The control face of a mains bench heater, leaning back 25°. Datum: the dial's centre on the outer face; x right, y up the face, depths behind it.

- Dial: 41 mm across, on a hub of 10.4 mm with its clip.
- Buttons: 14.6 mm at (±40.5, 0); 20.6 mm at (−70.5, −3.3). They need guiding and must not fall out forwards.
- Circuit board: front at depth 13.5, screws at (±45.5, −14.5) and (±45.5, 45).
- Display: 50.3 x 19 mm at (0, 45), behind a pane 1.5 mm thick. Lamps of 5 mm at (−38, 52) and (−38, 37.5).
- Support: a sheet at depth 16, screws at (±80, 16) and (±80, 44). All screws are 2.9 mm tapping.
- A coloured strip, 1.4 mm thick, lies round the buttons.
- Case: 200 mm wide, joined at depth 21. Its tongue reaches 6 mm forward, 1.25 mm inside the outline.
- Flame-retardant; wiped with ethanol; 1,500 a year.

Every control works square to the leaning face, so I draw the moulding from its tool in that direction. Holes, guides and bosses then need no side cores. Flame-retardant PC-ABS suits a part beside a mains switch.

The face is 3 mm thick. Eight bosses, 6.4 mm across with 2.4 mm pilots, end at depths of 13.5 and 16, so the board and the support sheet seat directly on them.

Collars behind the face guide the buttons with 0.5 mm of play a side, and their ends stop a flange on the button. The dial sits in a cup with 0.8 mm round it, inside a raised ring of 55 mm.

The window opening is 53 x 21 mm. Behind it a 1.5 mm deep recess takes a 59 x 27 mm pane on a ledge. The strip's recess is 1.2 mm deep. Round the upper part of the rear edge, a rebate leaves 0.15 mm outside the case's tongue and 0.5 mm ahead of it.

CAD program (FreeCAD, mm):

```python
"""Fascia."""

import math
import FreeCAD as App
import Part
from FreeCAD import Vector

HALF_W, BASE_Z, CREASE_Z, CROWN_Z, REAR_Y = 100, 6, 42, 108, 104
SHOULDER = (98.5, 98.5)
SHOULDER_R = 9
WALL = 2.4
LEAN = 25
FACE = App.Placement(Vector(0, -114.5, 47.5), App.Rotation(Vector(1, 0, 0), 90 - LEAN))
FASCIA_DEEP, FACE_T, FACE_R = 21, 3, 0.8
TAPER = 0.7
LAP = 6
LAP_WALL = 1.1
LAP_FOOT = 12
SMILE_MID, SMILE_END, SMILE_R = -35, -20.5, 8  # the face's lower edge
CHIN_X, CHIN_Y = 90, -121.5
BAND_MID = 19.5
BAND_END = 4.5
BAND_RIM = 1.5
BAND_SINK = 1.2
RING_D, DIAL_D, CUP_Z = 55, 41, -5
KEYS, KEY_D = [(-40.5, 0), (40.5, 0)], 14.6
POWER, POWER_D = (-70.5, -3.3), 20.6
PLAY, BUTTON_PLAY = 0.3, 0.5
KEY_COLLAR = -7.6
POWER_COLLAR = -5.2
LAMPS = [(-38, 52), (-38, 37.5)]
WINDOW_AT, WINDOW, WINDOW_R, WINDOW_T = (0, 45), (53, 21), 2, 1.5
PANE = (WINDOW[0] + 6, WINDOW[1] + 6)
FASCIA_SCREWS = [(x, y) for x in (-80, 80) for y in (16, 44)]
BOARD_SCREWS = [(x, y) for x in (-45.5, 45.5) for y in (-14.5, 45)]
BOSS_D = 6.4
PILOT_D = 2.4
CONTROL_Z = -13.5
UPRIGHT_Z = -16


def turned(*points):
    """A solid of revolution about z, from (radius, z) corners."""
    corners = [Vector(r, 0, z) for r, z in points]
    profile = Part.Face(Part.makePolygon(corners + corners[:1]))
    return profile.revolve(Vector(0, 0, 0), Vector(0, 0, 1), 360)


def flip(point):
    return Vector(-point.x, point.y)


def polar(angle, radius):
    return Vector(math.cos(angle), math.sin(angle)) * radius


def line(a, b):
    return Part.LineSegment(a, b).toShape()


def arc(a, b, c):
    return Part.Arc(a, b, c).toShape()


def meet(start, way, centre, radius, side):
    """Where a line enters (side -1) or leaves (side 1) a circle."""
    gap = start - centre
    along = gap.dot(way)
    return start + way * (side * math.sqrt(along ** 2 - gap.dot(gap) + radius ** 2) - along)


def bow(end, mid, to, r, inset=0):
    """The arc through (0, mid) to end on either side, rounded by r into the sides that run on toward to.

    Gives the edges from left to right, and the point where the right side goes on."""
    rise = mid - end.y
    radius = (end.x ** 2 + rise ** 2) / (2 * abs(rise))
    centre = Vector(0, mid - math.copysign(radius, rise))
    way = (to - end).normalize()
    inward = Vector(-way.y, way.x) * math.copysign(1, way.y)
    r = max(r, inset)
    hub = meet(end + inward * r, way, centre, radius - r, -1)
    out = (hub - centre).normalize()
    a = centre + out * (radius - inset)
    b = hub - inward * (r - inset)
    top = Vector(0, centre.y + math.copysign(radius - inset, rise))
    edges = [arc(flip(a), top, a)]
    if r > inset:
        m = hub + (out - inward).normalize() * (r - inset)
        edges = [arc(flip(b), flip(m), flip(a))] + edges + [arc(a, m, b)]
    return edges, b


def section(inset=0):
    """The case seen from the front: arched top, round shoulders, sides tucked in toward the bench."""
    shoulder, crease = Vector(*SHOULDER), Vector(HALF_W, CREASE_Z)
    edges, top = bow(shoulder, CROWN_Z, crease, SHOULDER_R, inset)
    start = math.atan2(-0.03, 1)
    stop = start - math.radians(15)
    hub = crease - polar(start, 30)
    knee = meet(top, (crease - shoulder).normalize(), hub, 30 - inset, 1)
    belly = hub + polar((start + stop) / 2, 30 - inset)
    bend = hub + polar(stop, 30 - inset)
    tuck = bend + polar(stop - math.pi / 2, 40)
    edges += [line(top, knee), arc(knee, belly, bend)]
    edges += [line(bend, tuck), line(tuck, flip(tuck)), line(flip(tuck), flip(bend))]
    edges += [arc(flip(bend), flip(belly), flip(knee)), line(flip(knee), flip(top))]
    return Part.Face(Part.Wire(edges))


def hull(inset=0):
    upright = App.Placement(Vector(0, REAR_Y, 0), App.Rotation(Vector(1, 0, 0), 90))
    return section(inset).transformed(upright.toMatrix()).extrude(Vector(0, -250, 0))


def in_face(shape):
    return shape.transformed(FACE.inverse().toMatrix())


def lap(inset, reach, foot):
    """The case's core just ahead of the seam, in the frame of the face."""
    height = reach * math.cos(math.radians(LEAN))
    slab = Part.makeBox(300, 150, height, Vector(-150, foot, -FASCIA_DEEP))
    return in_face(hull(inset)).common(slab)


def tapered(end, mid, to, r=0):
    """A solid as deep as the fascia over a bowed lower edge, narrowing toward the face."""
    wires = []
    for z, inset in ((-FASCIA_DEEP, 0), (0, FASCIA_DEEP * math.tan(math.radians(TAPER)))):
        edges, foot = bow(end, mid, to, r, inset)
        top = foot + (to - end)
        edges += [line(foot, top), line(top, flip(top)), line(flip(top), flip(foot))]
        wires.append(Part.Wire(edges).translated(Vector(0, 0, z)))
    return Part.makeLoft(wires, True, True)


def smile():
    """The body over the lower edge of the face, with its round corners."""
    x = HALF_W - 1
    return tapered(Vector(x, SMILE_END), SMILE_MID, Vector(x + 12, 90), SMILE_R + 2 * BAND_RIM)


def chin(inset=0):
    x, y, z = CHIN_X - inset, CHIN_Y + inset, BASE_Z - inset
    plan = Part.makePolygon([Vector(-x, y, z), Vector(x, y, z), Vector(x + 0.4, y + 30, z),
                             Vector(-x - 0.4, y + 30, z), Vector(-x, y, z)])
    plinth = Part.Face(plan).extrude(Vector(0, 0, 26))
    corners = [e for e in plinth.Edges if e.BoundBox.ZLength > 25 and e.CenterOfMass.y < y + 1]
    return in_face(plinth.makeFillet(1.5, corners))


def fascia_room():
    x, y = 92.2, SMILE_END + 0.7
    room = tapered(Vector(x, y), SMILE_MID + WALL, Vector(x + 30, y + 120))
    room = room.common(in_face(hull(WALL)))
    room = room.fuse(chin(WALL)).removeSplitter()
    room = room.fuse(lap(LAP_WALL, LAP + 0.5, LAP_FOOT - 1)).removeSplitter()
    return room.cut(Part.makeBox(300, 300, 20, Vector(-150, -150, -FACE_T)))


def band():
    x, low = HALF_W - BAND_RIM, BAND_RIM
    tip = Vector(x, BAND_END)
    edges, side = bow(Vector(x - 1, SMILE_END + low), SMILE_MID + low, tip, SMILE_R)
    edges += [line(side, tip), arc(tip, Vector(0, BAND_MID), flip(tip)), line(flip(tip), flip(side))]
    sunk = Part.Face(Part.Wire(edges)).extrude(Vector(0, 0, -BAND_SINK))
    return sunk.cut(Part.makeCylinder(RING_D / 2, 10, Vector(0, 0, -5)))


def rounded_box(width, height, depth, r, z):
    """A block centred on the window, its upright edges rounded."""
    corner = Vector(WINDOW_AT[0] - width / 2, WINDOW_AT[1] - height / 2, z)
    box = Part.makeBox(width, height, depth, corner)
    return box.makeFillet(r, [e for e in box.Edges if e.BoundBox.ZLength > depth / 2])


ring, cup = RING_D / 2, DIAL_D / 2 + 0.8
fascia = smile().common(in_face(hull()))
fascia = fascia.fuse(chin()).removeSplitter()
fascia = fascia.cut(Part.makeBox(300, 300, 50, Vector(-150, -150, -FASCIA_DEEP - 50)))
front = max(fascia.Faces, key=lambda f: f.CenterOfMass.z)
fascia = fascia.makeFillet(FACE_R, front.Edges)
fascia = fascia.cut(fascia_room())
fascia = fascia.cut(band())
fascia = fascia.cut(Part.makeCylinder(ring - 2, 60, Vector(0, 0, -50)))
fascia = fascia.fuse(turned(
    (6, CUP_Z), (6, CUP_Z - 2.2), (cup + 1.9, CUP_Z - 2.2), (cup + 2.1, -0.4), (ring - 2.1, -0.9), (ring - 2, -FACE_T),
    (ring, -FACE_T), (ring, 0.4), (cup + 1, 2.2), (cup, 2.2), (cup - 0.2, CUP_Z))).removeSplitter()  # ring and cup round the dial
for places, d, z in ((KEYS, KEY_D, KEY_COLLAR), ([POWER], POWER_D, POWER_COLLAR)):  # collars that guide the buttons
    r = d / 2 + BUTTON_PLAY
    for p in places:
        fascia = fascia.fuse(Part.makeCone(r + 1.6, r + 1.7, -z - FACE_T, Vector(*p, z))).removeSplitter()
        fascia = fascia.cut(Part.makeCone(r + 0.1, r, -z, Vector(*p, z)))
for places, z in ((BOARD_SCREWS, CONTROL_Z), (FASCIA_SCREWS, UPRIGHT_Z)):
    for p in places:
        fascia = fascia.fuse(Part.makeCone(BOSS_D / 2 - 0.2, BOSS_D / 2, -z - FACE_T, Vector(*p, z))).removeSplitter()
        fascia = fascia.cut(Part.makeCone(PILOT_D / 2 + 0.06, PILOT_D / 2 - 0.08, -z - FACE_T, Vector(*p, z)))
fascia = fascia.cut(rounded_box(*WINDOW, FACE_T, WINDOW_R, -FACE_T))
for p in LAMPS:
    fascia = fascia.cut(Part.makeCylinder(2.7, FACE_T, Vector(*p, -FACE_T)))
fascia = fascia.cut(rounded_box(PANE[0] + 2 * PLAY, PANE[1] + 2 * PLAY, WINDOW_T, WINDOW_R + PLAY, -FACE_T))

result = fascia.removeSplitter()
Part.show(result)
```
